Residents switch each phase of a main circuit breaker with this handle, which drives the contacts through a wire link. Sizes are in mm from its pivot; x is from the pole's seam, and angles rise from straight back.

- 3 mm steel pin; bosses at x -6.4 and 8.8.
- Front window 12.8 wide, 14.8 high, its edges at radius 9.15. No finger may enter, on or off.
- 64° of travel between stops at radius 7.1 to 8.9, x below -2, which fill 24° to 66° and -66° to -24°.
- Link: 1.5 mm wire, its end parallel to the pivot at radius 8.8, x 3.3 to 11, and at -15° when off. It pushes with 20 N.
- Return spring round the pivot: bore 6.3, x -5.7 to -0.2, 22 N mm.
- A locking tab, 8.6 high at radius 10.7 to 12, must fit straight in front, on or off.
- The carrier of the contacts swings to radius 8.6 straight behind the pivot, just before the handle is on.
- At most 30 N by finger; 20,000 operations; 180,000 a year.

The handle must shut its own window while it turns, so its body is a drum of 8.8 mm radius, 0.35 mm inside the opening. The rim spans 164°. The stops leave 228° free, so the rim's two ends give the travel: 228 - 164 = 64°. Only slits under 1 mm open at the window's edges.

Finger force sets the paddle 15.5 mm from the pivot: (20 N x 8.8 + 22 N mm) / 15.5 = 13 N, well under 30 N. Its neck is 2.6 mm thick and stands 32° below or above straight ahead, which leaves room for the locking tab. At 30 N the neck sees 30 x 5.1 / 14 mm³ = 11 MPa.

The link pushes beside its eye and would tilt in a short hole, so the eye is 6.6 mm long. A slim hub carries the spring, and a rib inside the drum takes the spring's leg.

Injection moulding in PA6-GF30 V0 makes all this in one insulating piece, at 180,000 a year. The pivot bore tapers from 3.44 to 3.13 mm for draft.

The model, in CadQuery:

```python
"""Toggle."""

from math import cos, radians, sin, tan
import cadquery as cq

RIB = 1.2
DRAFT = 0.6
DRUM = 8.8
TOGGLE_W = 12.4
NECK = 212
RIM = (130, 294)
PIN_D = 3
CRANK, CRANK_ANGLE, CRANK_X, HUB_X, LINK_D = 8.8, -15.2, 11, 8.6, 1.5
DISC_X = 4.4


def turned(point, angle):
    """A point of a piece that is turned by angle."""
    c, s = cos(radians(angle)), sin(radians(angle))
    return point[0] * c - point[1] * s, point[0] * s + point[1] * c


def side(x=0, angle=0, at=(0, 0)):
    """A workplane across the pivot, turned by angle, with its origin at a point."""
    return cq.Workplane("YZ", origin=(x, 0, 0)).transformed(rotate=(0, 0, angle), offset=(at[0], at[1], 0))


def paddle(x):
    return side(x, 15, (-13.7, -7.15))


def body(amount):
    """The toggle's outline, narrowing by the mould's draft away from the disc's plane."""
    drum = side(DISC_X).circle(DRUM).extrude(amount, taper=DRAFT)
    # flat that clears the carrier
    flat = side(DISC_X, 55).moveTo(DRUM - 1.1 - 15, 0).rect(30, 30).extrude(amount, taper=DRAFT)
    crank = side(DISC_X, CRANK_ANGLE).moveTo(CRANK, 0).circle(2.2).extrude(amount, taper=DRAFT)
    neck = side(DISC_X, NECK).moveTo(10.9, 0).rect(6.8, 2.6).extrude(amount, taper=DRAFT)
    gusset = (
        side(DISC_X, NECK)
        .polyline([(7.5, -4), (11.7, 0.05), (7.5, 0.05)])
        .close()
        .extrude(amount, taper=DRAFT)
    )
    pad = paddle(DISC_X).slot2D(6.8, 4.4).extrude(amount, taper=DRAFT)
    return drum.intersect(flat).union(crank).union(neck).union(gusset).union(pad)


toggle = body(TOGGLE_W / 2 - DISC_X).union(body(-TOGGLE_W / 2 - DISC_X))

# hollow, leaving rim, hub and the spring's rib
depth = TOGGLE_W / 2 + DISC_X
growth = depth * tan(radians(DRAFT))  # hub and rib are thicker at the root
hollow = side(-TOGGLE_W / 2).circle(DRUM - 1.5).extrude(depth, taper=DRAFT)
for angles in ((RIM[1], 0, 60), (0, 60, RIM[0])):
    sector = (
        side(-TOGGLE_W / 2)
        .polyline([(0, 0)] + [turned((15, 0), a) for a in angles])
        .close()
        .extrude(depth, taper=DRAFT)
    )
    hollow = hollow.union(sector)
hub = side(DISC_X).circle(2.7 + growth).extrude(-depth, taper=DRAFT)
rib = (
    side(DISC_X, NECK)
    .moveTo(7, 0)
    .rect(2.8 + 2 * growth, RIB + 2 * growth)
    .extrude(-depth, taper=DRAFT)
)
toggle = toggle.cut(hollow.cut(hub).cut(rib))

# shoulder for the spring
toggle = toggle.union(side(DISC_X).circle(3.8).extrude(-DISC_X, taper=DRAFT))

# web from hub to crank
toggle = toggle.union(side(TOGGLE_W / 2).circle(2.7).extrude(HUB_X - TOGGLE_W / 2, taper=DRAFT))
toggle = toggle.union(
    side(TOGGLE_W / 2, CRANK_ANGLE)
    .moveTo(CRANK / 2, 0)
    .rect(CRANK, 2)
    .extrude(HUB_X - TOGGLE_W / 2, taper=DRAFT)
)

# long eye that keeps the link square
toggle = toggle.union(
    side(TOGGLE_W / 2, CRANK_ANGLE)
    .moveTo(CRANK, 0)
    .circle(2.1)
    .extrude(CRANK_X - TOGGLE_W / 2, taper=DRAFT)
)

toggle = toggle.cut(paddle(TOGGLE_W / 2).slot2D(4.4, 2).extrude(-9, taper=DRAFT))
toggle = toggle.cut(
    side(-TOGGLE_W / 2).circle(PIN_D / 2 + 0.22).extrude(TOGGLE_W / 2 + HUB_X, taper=DRAFT)
)
toggle = toggle.cut(
    side(DISC_X, CRANK_ANGLE).moveTo(CRANK, 0).circle(LINK_D / 2 + 0.07).extrude(CRANK_X - DISC_X)
)

result = toggle
```
